A walking exoskeleton holds its wearer's trunk against a rigid back plate. This part spreads the pressure and guides a soft corset round the waist. Heights count from the hip axis, depths rearward from it, widths from the middle.

- Back plate: front face at depth 140, 178 wide, heights 15 to 456. Its two largest windows, each 62 wide and 74 high, lie either side of the middle at heights 373 to 447.
- Trunk envelope, outside: half width 147; flat back 180 wide; corners of radius 57.
- Corset belts, heights 12 to 169 at the sides, are sewn to the outside.
- M4 screws at (±78, 185), (±78, 445) and (±24, 53).
- M4 stud ends, 2 proud of the plate, at (±79, 317) and (±79, 421).
- M6 button heads, 10.5 across, at (±38, 66) and (±38, 156).
- A strap is riveted with 5 mm rivets to each rear corner at height 262, 14° round the curve.
- Shoulder straps are screwed to the sides of a box behind the back plate, at height 444, and come forward through this part near height 464.
- A 10 mm foam pad, held by hook-and-loop, lies between this part and the wearer.
- Load: leaning back with 174 N m, the trunk presses with about 435 N at height 400.
- 40 a year; no moulds.

The plate takes the 435 N behind the flat back, except over its windows, so this part needs to be stiff only there and where it leaves the plate, and must give a little round the waist. I choose 2.5 mm ABS sheet. Even if all 435 N fell on the two largest windows, it would see about 11 MPa, against some 40 that ABS bears. It is routed flat, holes included, and shaped warm over a form, which needs no mould.

Two low wings follow the 57 mm corners and run forward to 4 mm behind the hip axis, so the belts have a firm edge to be sewn to. Above them the sheet stays flat and rises to about 485 mm, and two 5 mm wide slots near its top guide the shoulder straps, which are anchored to the box and not to this sheet.

The M4 screws and studs get 4.5 mm holes. The studs stand 2 mm proud, so they end inside the 2.5 mm sheet and cannot press on the back. The M6 heads pass through 13 mm holes, which lets the shell lie flat on the plate. They are 3.3 mm high, so they stand 0.8 mm out of the sheet, and the heads of the M4 screws and the rivets lie on its front, up to 3 mm proud. Only the foam pad keeps these off the back, so the shell must never be worn without it. The strap rivets get 5.3 mm holes, square to the curve.

The model, in FreeCAD:

```python
"""Back shell."""

import math
import FreeCAD as App
import Part
from FreeCAD import Vector

LEFT, RIGHT = 1, -1
SIDES = (LEFT, RIGHT)
BOTH = (1, -1)
CLEAR = {3: 3.4, 4: 4.5, 5: 5.5, 6: 6.6, 8: 8.4}
RIVET_D = 5
SADDLE_X = 38
BACK_Y, BACK_FLAT, WAIST_X, WAIST_Z = 140, 90, 147, 12
BACK_SHELL_T = 2.5
SADDLE_HOLES_Z = (66, 156)
BACK_CLIP_Z = 262
CLIP_FOOT_ANGLE = 14
WEBBING_Z = (WAIST_Z + 25, WAIST_Z + 111)
CORSET_H = (133, 157)
BOX_Z = 315
BOX_SPOTS = [(i * 78, j * 130) for i in BOTH for j in BOTH]
BATTERY = (146, 136, 42)
BATTERY_Y = 54
DECK_SPOTS = [(i * (BATTERY[0] / 2 + 6), BATTERY_Y + j * 52) for i in BOTH for j in BOTH]

CORNER_R = WAIST_X - BACK_FLAT      # outside radius of the rear corners in plan
CORNER_Y = BACK_Y - CORNER_R
UP = Vector(0, 0, 1)


def polar(radius, angle, centre=(0, 0)):
    return (centre[0] + radius * math.cos(math.radians(angle)), centre[1] + radius * math.sin(math.radians(angle)))


def slot(a, b, width):
    """A level slot through the back, between the centres (x, z) of its ends."""
    r = width / 2
    (x1, z), (x2, _) = sorted((a, b))
    p1, p2 = Vector(x1, BACK_Y, z - r), Vector(x2, BACK_Y, z - r)
    p3, p4 = Vector(x2, BACK_Y, z + r), Vector(x1, BACK_Y, z + r)
    outline = Part.Wire([
        Part.LineSegment(p1, p2).toShape(),
        Part.Arc(p2, Vector(x2 + r, BACK_Y, z), p3).toShape(),
        Part.LineSegment(p3, p4).toShape(),
        Part.Arc(p4, Vector(x1 - r, BACK_Y, z), p1).toShape(),
    ])
    return Part.Face(outline).extrude(Vector(0, -BACK_SHELL_T, 0))


def figure(corners, place):
    """A closed outline through corners (u, v) or (u, v, radius)."""
    points = [Vector(c[0], c[1], 0) for c in corners]
    turns = []
    for i, corner in enumerate(corners):
        at = points[i]
        if len(corner) == 2:
            turns.append((at, None, at))
            continue
        radius = corner[2]
        back = (points[i - 1] - at).normalize()
        ahead = (points[(i + 1) % len(points)] - at).normalize()
        half = back.getAngle(ahead) / 2
        run = radius / math.tan(half)
        middle = at + (back + ahead).normalize() * (radius / math.sin(half) - radius)
        turns.append((at + back * run, middle, at + ahead * run))
    edges = []
    for i, (start, middle, end) in enumerate(turns):
        if middle is not None:
            edges.append(Part.Arc(start, middle, end).toShape())
        edges.append(Part.LineSegment(end, turns[(i + 1) % len(turns)][0]).toShape())
    face = Part.Face(Part.Wire(edges))
    face.Placement = place
    return face


def symmetric(half):
    return half + [(-c[0], *c[1:]) for c in half[::-1] if c[0]]


def holes(mouths, way, diameter, depth):
    return [Part.makeCylinder(diameter / 2, depth, at, way) for at in mouths]


SHELL_SPOTS = [(way * 24, WEBBING_Z[0] - BOX_Z + 16) for way in BOTH]
BACK_SADDLE_SPOTS = [(way * SADDLE_X, z - BOX_Z) for way in BOTH for z in SADDLE_HOLES_Z]

# two low wings that reach round the waist, seen from the side: (y, z, radius)
BACK_OUTLINE = [(BACK_Y + 5, WAIST_Z), (70, WAIST_Z, 40), (4, WAIST_Z + 32, 25), (4, WAIST_Z + CORSET_H[1], 30),
                (95, 270, 60), (BACK_Y + 5, 300)]

# the bend in the wings' top edge, which lies on the rear corners
(LOW_Y, LOW_Z), (BEND_Y, BEND_Z, BEND_R), (HIGH_Y, HIGH_Z) = BACK_OUTLINE[3][:2], BACK_OUTLINE[4], BACK_OUTLINE[5]
STEEP = math.atan2(BEND_Z - LOW_Z, BEND_Y - LOW_Y)
SHALLOW = math.atan2(HIGH_Z - BEND_Z, HIGH_Y - BEND_Y)
BEND_RUN = BEND_R * math.tan((STEEP - SHALLOW) / 2)
BEND_START = BEND_Y - BEND_RUN * math.cos(STEEP)
BEND_END = BEND_Y + BEND_RUN * math.cos(SHALLOW)


def steep_z(y):
    return BEND_Z + (y - BEND_Y) * math.tan(STEEP)


def bend_z(y):
    centre_y = BEND_START + BEND_R * math.sin(STEEP)
    centre_z = steep_z(BEND_START) - BEND_R * math.cos(STEEP)
    return centre_z + math.sqrt(BEND_R ** 2 - (y - centre_y) ** 2)


def shallow_z(y):
    return BEND_Z + (y - BEND_Y) * math.tan(SHALLOW)


def above(height, start, end):
    """The space above a stretch of a rear corner's top edge, which is cut square to the sheet."""
    inner = CORNER_R - BACK_SHELL_T
    angles = [start + (end - start) * i / 30 for i in range(31)]
    rails = []
    for radius in (inner - 0.5, CORNER_R + 0.5):
        points = [Vector(*polar(radius, a, (BACK_FLAT, CORNER_Y)), height(CORNER_Y + inner * math.sin(math.radians(a))))
                  for a in angles]
        curve = Part.BSplineCurve()
        curve.interpolate(points)
        rails.append(curve.toShape())
    return Part.makeRuledSurface(rails[0], rails[1]).extrude(UP * 100)


def rear_corner():
    inner = CORNER_R - BACK_SHELL_T
    base = Vector(BACK_FLAT, CORNER_Y, WAIST_Z)
    tube = Part.makeCylinder(CORNER_R, HIGH_Z - WAIST_Z, base, UP, 90)
    tube = tube.cut(Part.makeCylinder(inner, HIGH_Z - WAIST_Z, base, UP))
    first, last = [math.degrees(math.asin((y - CORNER_Y) / inner)) for y in (BEND_START, BEND_END)]
    return tube.cut([above(steep_z, -3, first), above(bend_z, first, last), above(shallow_z, last, 93)])


def side_wing():
    place = App.Placement(Vector(WAIST_X - BACK_SHELL_T, 0, 0), App.Rotation(Vector(1, 1, 1), 120))
    wing = figure(BACK_OUTLINE, place).extrude(Vector(BACK_SHELL_T, 0, 0))
    return wing.common(Part.makeBox(20, CORNER_Y + 10, 400, Vector(WAIST_X - 10, -10, 0)))


def shoulder_sheet():
    half = [(BACK_FLAT - 1, 280), (BACK_FLAT - 1, 315, 60), (76, 385, 80), (116, 498, 30), (0, 468, 200)]
    place = App.Placement(Vector(0, BACK_Y - BACK_SHELL_T, 0), App.Rotation(Vector(1, 0, 0), 90))
    return figure(symmetric(half), place).extrude(Vector(0, BACK_SHELL_T, 0))


def back_sheet():
    inner_y = BACK_Y - BACK_SHELL_T
    flat = Part.makeBox(2 * BACK_FLAT, BACK_SHELL_T, shallow_z(inner_y) - WAIST_Z, Vector(-BACK_FLAT, inner_y, WAIST_Z))
    parts = [shoulder_sheet()]
    for half in (rear_corner(), side_wing()):
        parts += [half, half.mirror(Vector(0, 0, 0), Vector(1, 0, 0))]
    return flat.multiFuse(parts).removeSplitter()


def clip_foot(side):
    """Where a strap is riveted to that side's rear corner: the point, and the way outward."""
    centre = (side * BACK_FLAT, CORNER_Y)
    angle = 90 - side * CLIP_FOOT_ANGLE
    return Vector(*polar(CORNER_R, angle, centre), BACK_CLIP_Z), Vector(*polar(1, angle), 0)


shell = back_sheet()
cuts = []
for way in BOTH:      # slots for shoulder straps
    cuts.append(slot((way * 62, 464), (way * 88, 464), 5))
for spots, diameter in ((BOX_SPOTS + SHELL_SPOTS + DECK_SPOTS, CLEAR[4]), (BACK_SADDLE_SPOTS, 13)):
    cuts += holes([Vector(x, BACK_Y, BOX_Z + y) for x, y in spots], Vector(0, -1, 0), diameter, BACK_SHELL_T)
for origin, outward in map(clip_foot, SIDES):
    cuts += holes([origin + outward], outward * -1, RIVET_D + 0.3, BACK_SHELL_T + 2)

result = shell.cut(cuts).removeSplitter()
Part.show(result)
```
